The stick of a small excavator model is a rocking lever: a cylinder pushes its tail, and a bucket hangs from its front. Two plates form it. Sizes are from the pivot pin, x toward the bucket.

- Pins of 2 mm: pivot at 0, cylinder at x = −26, bucket hinge at x = 78, all in line.
- Two cross pieces hold the plates apart. Their tabs are 9 mm along x and 3 mm thick, on the pin line at x = 17.5 and 49.
- The bucket's own cylinder lies above. Near x = 73 the wing of its flange comes down to 6.8 mm above the pin line when the bucket is fully curled.
- Up to 7.5 N on the tail pin, shared by the two plates.
- 40,000 plates a year.

The flange sets the width. At 13.5 mm the plate's edge is 6.75 mm above the pin line, and the wing just clears it at full curl. A wider plate would cost bucket travel.

It is a straight bar of 3 mm plywood from the laser, 118 mm long, with 7 mm beyond each end pin and corners of 5.5 mm. The pin holes are 2.2 mm for free turning.

The cross pieces' slots are 9.1 × 3.1 mm and lie along the middle line, where bending stress is lowest, with 5.2 mm of wood above and below. The highest moment is at the pivot: 3.75 N × 26 mm = 98 N·mm on about 91 mm³, or 1.1 MPa.

CAD program (CadQuery, mm):

```python
"""Stick side."""

import cadquery as cq

PLY = 3
TAB = 9
SLOT_PLAY = 0.1  # both ways round a tab that a screw or a second plate holds
SLOT_W = PLY + SLOT_PLAY
SLOT_L = TAB + SLOT_PLAY
PIN_HOLE = 2.2
STICK_L, STICK_W, STICK_END, STICK_R, STICK_TAIL = 78, 13.5, 7, 5.5, 26
STICK_SPACERS = (17.5, 49)

stick = (
    cq.Workplane("XY")
    .center((STICK_L - STICK_TAIL) / 2, 0)
    .rect(STICK_L + STICK_TAIL + 2 * STICK_END, STICK_W)
    .extrude(PLY)
    .edges("|Z")
    .fillet(STICK_R)
)
pin_holes = (
    cq.Workplane("XY")
    .pushPoints([(-STICK_TAIL, 0), (0, 0), (STICK_L, 0)])
    .circle(PIN_HOLE / 2)
    .extrude(PLY)
)
slots = (
    cq.Workplane("XY")
    .pushPoints([(x, 0) for x in STICK_SPACERS])
    .rect(SLOT_L, SLOT_W)
    .extrude(PLY)
)

result = stick.cut(pin_holes).cut(slots)
```
